- Gathers four bridle legs under the stem by which a drone is hoisted.
- Datum: the point where the legs' axes meet, z up.
- Legs: 25 mm tubes that arrive from 0°, 60°, 180° and 240° in plan, each sloping 25.7° down and away.
- Stem above: 26 mm collar that needs a flat seat at z = 24, with a centring pilot 11.9 mm in diameter and 10 mm long.
- Load: 2,160 N upward on the stem; sometimes only two opposite legs carry it.
- Nothing else is near it. Outdoors, and rain must not stand in it.
- One a drone, 30 a year.

Two pairs of legs are only 60° apart in plan, and that sets the size. With the slope, their axes are 53.6° apart. Sockets of 25.5 mm would break into each other if their bottoms lay closer than about 25 mm to the centre. I put them at 27 mm, which leaves a 1.6 mm web there, growing outward.

The body is a ball of 36 mm radius, so each leg enters about 9 mm along its axis and meets much the same surface for its weld. I turn it from 6061 bar, in two chuckings, and mill the four sockets on an angle plate. At 30 a year a forging or casting tool isn't worth making.

The ball is cut flat at z = −29, below the sockets' lower edges. Above a 6 mm belt, a cone sheds rain and ends in a 28 mm flat for the stem's collar. A 12 mm hole, 12 mm deep, takes the pilot with room below it.

The part in build123d (millimetres):

```python
"""Bridle head."""

from math import atan2, degrees, sqrt
from build123d import *

ON_BASE = (Align.CENTER, Align.CENTER, Align.MIN)
BRIDLE_ANGLES = (0, 60, 180, 240)
BRIDLE_R = 360
BRIDLE_KNEE_Z = 1042
BRIDLE_APEX_Z = 1215
HEAD_SOCKET = 27
HEAD_SOCKET_D = 25.5
STEM_HOLE = 12
HEAD_R, HEAD_BELOW, HEAD_BELT, HEAD_ABOVE, HEAD_NECK_R = 36, 29, 6, 24, 14
STEM_PILOT_D = 12
HEAD_FOOT_R = sqrt(HEAD_R**2 - HEAD_BELOW**2)
BRIDLE_SLOPE = degrees(atan2(BRIDLE_APEX_Z - BRIDLE_KNEE_Z, BRIDLE_R))

with BuildPart() as head:
    with BuildSketch(Plane.XZ):
        with BuildLine():
            RadiusArc((HEAD_FOOT_R, -HEAD_BELOW), (HEAD_R, 0), -HEAD_R)
            Polyline((HEAD_R, 0), (HEAD_R, HEAD_BELT), (HEAD_NECK_R, HEAD_ABOVE), (0, HEAD_ABOVE), (0, -HEAD_BELOW), (HEAD_FOOT_R, -HEAD_BELOW))
        make_face()
    revolve(axis=Axis.Z)
    with Locations((0, 0, HEAD_ABOVE)):
        Hole(STEM_PILOT_D / 2, STEM_HOLE)
    for angle in BRIDLE_ANGLES:
        with Locations(Rot(0, 0, angle) * Rot(0, 90 + BRIDLE_SLOPE, 0) * Pos(0, 0, HEAD_SOCKET)):
            Cylinder(HEAD_SOCKET_D / 2, HEAD_R, align=ON_BASE, mode=Mode.SUBTRACT)

result = head.part
```
